- Top and side cover of a low robot that drives under racks. Datum: robot centre on the floor; y along it, z up.
- Room outside: 800 between rack legs; rack underside at 325.
- A turning disc, 650 in diameter, lies on the centre with its underside at z = 286, and rises 55.
- Four posts have M4 threads for vertical screws at (±200, ±388), tops at z = 251. On each stands a bevelled ABS block, 22 in diameter, a separate part that is glued under the shell; the screw's head bears on its 3 mm web.
- Inside, the frame reaches x = ±333 up to z = 198, and screw heads on it reach x = ±340 at z = 78, y = -181 and -209. A flat cover plate of 330 mm radius lies at z = 277 to 279.
- Separate end covers close both ends up to z = 236; at the rear a door 360 wide rises past that height.
- Side skirts come up to z = 49.
- Must lift off for service. Loads: its own weight and knocks.
- Yearly need: 1,000.

A cover this size, at 1,000 a year, is vacuum-formed in ABS over one male tool. The sheet starts at 5 mm: with a clamp frame 50 mm clear of the tool all round, the draw stretches it to about 1.8 times its area, which leaves a little under 3 mm on average and less low on the walls. An injection mould would cost far more, and steel would add weight high up.

The walls lean 2° so that the sheet leaves the tool, and the edge between wall and shoulder is rounded to 9 mm. At the hem, z = 50, the shell is 692 mm wide. That is well inside the rack legs and clears the frame.

The shoulder slopes from z = 292 at the disc down to about 254 at the corners. The central hole is 654 mm, which leaves 2 mm round the disc as it turns and rises. At the flanks that leaves a rim only about 10 mm wide, so the hole could not grow much.

The router opens both ends for their covers and cuts a notch for the door with a 0.8 mm gap. Four 12 mm holes let the screw heads and driver down below the surface, onto the webs of the glued blocks.

The part in build123d (millimetres):

```python
"""Shell."""

import math
from functools import cache
from build123d import *

def sin(angle):
    return math.sin(math.radians(angle))


def cos(angle):
    return math.cos(math.radians(angle))


def tan(angle):
    return math.tan(math.radians(angle))


def polar(radius, angle):
    return radius * cos(angle), radius * sin(angle)


def four(x, y, centre=(0, 0)):
    return [(centre[0] + sx * x, centre[1] + sy * y) for sx in (1, -1) for sy in (1, -1)]


SIDES = (1, -1)  # right, left; also front, rear
UP = (Align.CENTER, Align.CENTER, Align.MIN)
CORNER_X, CORNER_Y, CORNER_R, END_R = 134, 229, 212, 2300
END_ANGLE = math.degrees(math.asin(CORNER_X / (END_R - CORNER_R)))
NOSE_Y = CORNER_Y + END_R - (END_R - CORNER_R) * cos(END_ANGLE)
HEM_Z, BROW_Z, CREASE_Z = 50, 236, 254
DRAFT, SKIN = 2, 3
CREASE_R = 9
RIM_R, RIM_Z = 320, 292
CREASE_REACH = {0: 402, 15: 405, 30: 420, 45: 452, 60: 465, 75: 451, 90: 439}  # radius by bearing at which the shoulder is down to CREASE_Z; past the wall at the sides, so the crease is higher there
SHOULDER = [(1.25, 243), (1, CREASE_Z), (0.75, 266), (0.5, 277.5), (0.25, 287), (0, RIM_Z)]  # share of the way from the rim to that reach, height
WELL_R = 327
OPENING_Y, OPENING_LEAN, OPENING_R = 276, 17.5, 55  # the shell's edge round a fascia
SHELL_SCREW_X, SHELL_SCREW_Y, SHELL_HOLE = 200, 388, 12
LAMP_ANGLE = 53
DOOR_HALF = 180
DOOR_INSET = 6
DOOR_BEVEL = 18
SEAM = 0.8


def through(spots, d):
    with Locations(*spots):
        Hole(d / 2)


def rounded(corners):
    """A face through (u, v, corner radius) corners."""
    face = Face(Wire.make_polygon([corner[:2] for corner in corners]))
    for u, v, radius in corners:
        if radius:
            face = face.fillet_2d(radius, [face.vertices().sort_by_distance((u, v, 0))[0]])
    return face


def plan(inset, back=0):
    """The plan outline, so far inside the shell's hem, with its corners set so far back toward the middle (0 for the shell)."""
    centre_x, centre_y = CORNER_X - back * cos(LAMP_ANGLE), CORNER_Y - back * sin(LAMP_ANGLE)
    last, edges = math.degrees(math.acos(centre_x / (END_R - CORNER_R))), []
    nose = centre_y + END_R - (END_R - CORNER_R) * sin(last)

    def corner(angle, sx, sy):
        x, y = polar(CORNER_R - inset, angle)
        return sx * (centre_x + x), sy * (centre_y + y)

    for s in SIDES:
        edges += [Edge.make_line(corner(0, s, -s), corner(0, s, s)),
                  Edge.make_three_point_arc(corner(0, s, s), corner(45, s, s), corner(last, s, s)),
                  Edge.make_three_point_arc(corner(last, s, s), (0, s * (nose - inset)), corner(last, -s, s)),
                  Edge.make_three_point_arc(corner(last, -s, s), corner(45, -s, s), corner(0, -s, s))]
    return Wire(edges)


def lean(z):
    return (z - HEM_Z) * tan(DRAFT)


def banded(*levels, back=0):
    """A solid through plan outlines, each given as (inset, z)."""
    return Solid.make_loft([Pos(0, 0, z) * plan(inset, back) for inset, z in levels], ruled=True)


@cache
def walls(inset, z0, z1, back=0):
    return banded((inset + lean(z0), z0), (inset + lean(z1), z1), back=back)


def shoulder(wall):
    """The sloping top of the shell, carried on past the walls."""
    rings = []
    for share, z in SHOULDER:
        points = [(*polar(RIM_R + share * (CREASE_REACH[90 - abs(90 - bearing % 180)] - RIM_R), bearing), z - wall / cos(20)) for bearing in range(60, 420, 15)]
        rings.append(Wire([Edge.make_spline(points, periodic=True, parameters=list(range(len(points) + 1)))]))
    return Solid.make_loft(rings)


@cache
def shell_body(wall, z0):
    """The shell as a full body: its outside at wall 0, its forming tool at wall SKIN."""
    with BuildPart() as body:
        add(walls(wall, z0, RIM_Z - wall - 1.5))
        above = Pos(0, 0, SHOULDER[0][1] + 1 - wall) * Box(1000, 1000, 80, align=UP, mode=Mode.PRIVATE)
        add(above.cut(shoulder(wall)), mode=Mode.SUBTRACT)
        fillet([e for e in body.edges(Select.NEW) if math.hypot((e @ 0.5).X, (e @ 0.5).Y) > WELL_R + 2], CREASE_R - wall)
    return body.part


def shell_opening():
    """The side view (y, z) of the cut-out for a fascia."""
    foot, head = OPENING_Y - 10 * tan(OPENING_LEAN), OPENING_Y + (BROW_Z - HEM_Z) * tan(OPENING_LEAN)
    return rounded([(foot, HEM_Z - 10, 0), (NOSE_Y + 10, HEM_Z - 10, 0), (NOSE_Y + 10, BROW_Z, 0), (head, BROW_Z, OPENING_R)])


def door_notch(gap):
    """The plan of the door, or with a gap the shell's notch for it."""
    half = DOOR_HALF + gap
    with BuildSketch() as notch:
        with Locations((0, NOSE_Y)):
            Rectangle(2 * half, 120)
        add(Face(plan(DOOR_INSET + DOOR_BEVEL + gap)), mode=Mode.SUBTRACT)
        fillet(notch.vertices().group_by(Axis.Y)[0], 4 + gap)
    return notch.sketch


with BuildPart() as shell:
    add(shell_body(0, HEM_Z))
    add(shell_body(SKIN, HEM_Z - 10), mode=Mode.SUBTRACT)
    for turn in (0, 180):
        extrude(Rot(0, 0, turn) * (Plane.YZ * shell_opening()), 400, both=True, mode=Mode.SUBTRACT)
    extrude(Pos(0, 0, BROW_Z - 10) * Rot(0, 0, 180) * door_notch(SEAM), 60, dir=(0, 0, 1), mode=Mode.SUBTRACT)
    Hole(WELL_R)
    through(four(SHELL_SCREW_X, SHELL_SCREW_Y), SHELL_HOLE)

result = shell.part
```
